A rack's casters hang under pairs of parallel aluminium tubes that must not be drilled. Design a strap to clamp across both tubes, used in twos: one on top, one turned over below, with an M6 bolt through both and through the caster's plate. Datum is the point midway between the tubes' axes. The tubes are 28 mm across their ribs, one rib straight up, with axes at x = ±40. A steel spacer, 12 mm across and 27.4 mm long, stands round the bolt between the two straps and ends the squeeze. A clamp joint begins 16.5 mm from the bolt, measured along the tubes. Each caster has two bolts; worst load is 160 N upward at each. The tubes must neither spread nor slip. That makes 1,600 straps a year, in a dry hall.

Since the spacer is 0.6 mm shorter than the tubes are thick, each strap bows 0.3 mm before the bolt's pull goes into the spacer. The strap is therefore a spring, and its thickness sets the grip. In S235, 3 mm thick and 30 mm wide over an 80 mm span, it presses with 48 × 205,000 × 67.5 × 0.3 / 80³ = 390 N. Steel at the bolt hole then bears about 220 MPa, just under yield, so a thicker strap or a shorter spacer would be wrong. The 160 N at the bolt, shared by both straps, adds some 45 MPa in the lower one. That passes the nominal yield of 235 MPa at the hole, so the grip that remains is to be tested.

Both ends are bent down 70° just outside the tubes, which stops them from spreading. Upper and lower ends stay about 2 mm apart, so they never meet before the tubes are gripped.

The 30 mm width leaves 1.5 mm to the joint. One 6.6 mm hole takes the bolt.

Two bends in laser-cut strip, both the same, let one part serve above and below. It is tumbled and yellow zinc plated.

The model, in CadQuery:

```python
"""Caster strap. Lies over both outrigger tubes; a second one, upside down, lies under them."""

import math
import cadquery as cq

TUBE_D = 28
OUTRIGGER = 80
STRAP_T = 3
STRAP_WIDTH = 30
STRAP_WRAP = 70
CLEARANCE = {3: 3.4, 4: 4.5, 5: 5.5, 6: 6.6, 8: 9}  # ISO 273


def polar(r, angle, about=(0, 0)):
    return (about[0] + r * math.cos(math.radians(angle)), about[1] + r * math.sin(math.radians(angle)))


r, x = TUBE_D / 2, OUTRIGGER / 2
slope = math.tan(math.radians(STRAP_WRAP / 2))
corner = (x + r * slope, r)
tip = polar(corner[0] - x + 4, -STRAP_WRAP, corner)
far_tip = polar(STRAP_T, 90 - STRAP_WRAP, tip)

# both faces of the sheet bend about one centre
bend = (corner[0] - STRAP_T * slope, r - STRAP_T)
inside, outside = STRAP_T, 2 * STRAP_T
middle, end = 90 - STRAP_WRAP / 2, 90 - STRAP_WRAP

strap = (
    cq.Workplane("XZ")
    .moveTo(0, r)
    .lineTo(*polar(inside, 90, bend))
    .threePointArc(polar(inside, middle, bend), polar(inside, end, bend))
    .lineTo(*tip)
    .lineTo(*far_tip)
    .lineTo(*polar(outside, end, bend))
    .threePointArc(polar(outside, middle, bend), polar(outside, 90, bend))
    .lineTo(0, r + STRAP_T)
    .close()
    .extrude(STRAP_WIDTH / 2, both=True)
    .mirror("YZ", union=True)
)
strap = strap.faces(">Z").workplane(origin=(0, 0, 0)).hole(CLEARANCE[6])

result = strap
```
